A toy quadcopter's rotor shaft is driven through this gear by an 11-tooth brass pinion of module 0.3, 20 degrees, profile shift +0.3, 3.5 mm long, with the axes 11.25 mm apart and about 5.8 to 1 wanted. The gear sits on the lower end of the shaft, on a 2.0 mm knurl 4 mm long, and its upper end runs against a 5 mm bronze flange that takes the rotor's lift of 0.33 N at 4,600 rpm, while the torque is 4 mN m in flight and 9 at its peak. It runs dry and in the open inside a ring of 23 mm bore, every tenth of a gram counts, and 400,000 are needed a year.

Dry running against brass and bronze points to acetal, and moulding gives teeth, hub and bore in one shot. Sixty-four teeth with a -0.3 shift fit the pinion and the centre distance; the outside diameter is 19.6 mm. Teeth are thinned by 0.08 mm for backlash.

The face is 1.8 mm wide and the tooth force 4 / 9.6 = 0.42 N, so strength isn't the problem and mass is. Between rim and hub the web is only 0.8 mm thick, which saves about 0.28 g, and six 3.4 mm holes save a little more. The 4 mm hub is 4.25 mm long, to use the whole knurl, and its 1.9 mm bore presses on by 0.1 mm. Its upper end stands 0.45 mm proud of the teeth, so only the hub rubs on the flange. The pressure there is 0.33 N on 7.7 mm², about 0.04 MPa.

The model, in FreeCAD:

```python
"""Spur gear."""

import math
import FreeCAD as App
import Part
from FreeCAD import Vector

GRIP = 0.1
LEAD_IN = 0.3
MODULE, PRESSURE_ANGLE, SHIFT = 0.3, 20, 0.3
GEAR_TEETH = 64
GEAR_BACKLASH = 0.08
GEAR_FACE = 1.8
GEAR_WEB = 0.8
GEAR_RIM_D = 16.4
GEAR_HUB_D, GEAR_HUB_UP, GEAR_HUB_DOWN = 4, 0.45, 2
GEAR_HOLES, GEAR_HOLE_D, GEAR_HOLE_CIRCLE = 6, 3.4, 10.6
BUSH_BORE = 2
KNURL_D = BUSH_BORE
UP = Vector(0, 0, 1)
DOWN = Vector(0, 0, -1)


def lean(length, angle):
    return abs(length) * math.tan(math.radians(angle))


def peg(d, start, way, length, draft):
    """A round boss or core pin, d across at its start and narrowing along its way."""
    if draft:
        return Part.makeCone(d / 2, d / 2 - lean(length, draft), length, start, way)
    return Part.makeCylinder(d / 2, length, start, way)


def bore(d, mouth, way, depth, chamfer=LEAD_IN):
    """A plain seat with a lead-in at its mouth."""
    return peg(d, mouth, way, depth, 0).fuse(peg(d + 2 * chamfer, mouth, way, chamfer, 45))


def gear_outline(teeth, shift, backlash):
    """Involute spur teeth, the first one on +x."""
    alpha, pitch = math.radians(PRESSURE_ANGLE), MODULE * teeth / 2
    base, tip, root = pitch * math.cos(alpha), pitch + MODULE * (1 + shift), pitch - MODULE * (1.25 - shift)
    involute = lambda a: math.tan(a) - a
    half = lambda r: (MODULE * (math.pi / 2 + 2 * shift * math.tan(alpha)) - backlash) / (2 * pitch) + involute(alpha) - involute(math.acos(base / r))
    at = lambda r, a: Vector(r * math.cos(a), r * math.sin(a), 0)
    step, edges = 2 * math.pi / teeth, []
    radii = [root + (tip - root) * f for f in (0, 0.15, 0.4, 0.7, 1)]

    def flank(points):
        curve = Part.BSplineCurve()
        curve.interpolate(points)
        return curve.toShape()

    for a in (k * step for k in range(teeth)):
        edges.append(flank([at(r, a - half(r)) for r in radii]))
        edges.append(Part.Arc(at(tip, a - half(tip)), at(tip, a), at(tip, a + half(tip))).toShape())
        edges.append(flank([at(r, a + half(r)) for r in reversed(radii)]))
        edges.append(Part.Arc(at(root, a + half(root)), at(root, a + step / 2), at(root, a + step - half(root))).toShape())
    return Part.Face(Part.Wire(edges))


gear = gear_outline(GEAR_TEETH, -SHIFT, GEAR_BACKLASH).extrude(UP * GEAR_FACE)

recess = (GEAR_FACE - GEAR_WEB) / 2
gear = gear.cut(peg(GEAR_RIM_D, Vector(0, 0, 0), UP, recess, 10))
gear = gear.cut(peg(GEAR_RIM_D, Vector(0, 0, GEAR_FACE), DOWN, recess, 10))

hub_length = GEAR_HUB_DOWN + GEAR_FACE + GEAR_HUB_UP
hub = Part.makeCylinder(GEAR_HUB_D / 2, hub_length, Vector(0, 0, -GEAR_HUB_DOWN))
gear = gear.fuse(hub).removeSplitter()

for k in range(GEAR_HOLES):
    a = 2 * math.pi * k / GEAR_HOLES
    centre = Vector(GEAR_HOLE_CIRCLE / 2 * math.cos(a), GEAR_HOLE_CIRCLE / 2 * math.sin(a), 0)
    gear = gear.cut(Part.makeCylinder(GEAR_HOLE_D / 2, GEAR_FACE, centre))

gear = gear.cut(bore(KNURL_D - GRIP, Vector(0, 0, GEAR_FACE + GEAR_HUB_UP), DOWN, hub_length))

result = gear
Part.show(result)
```
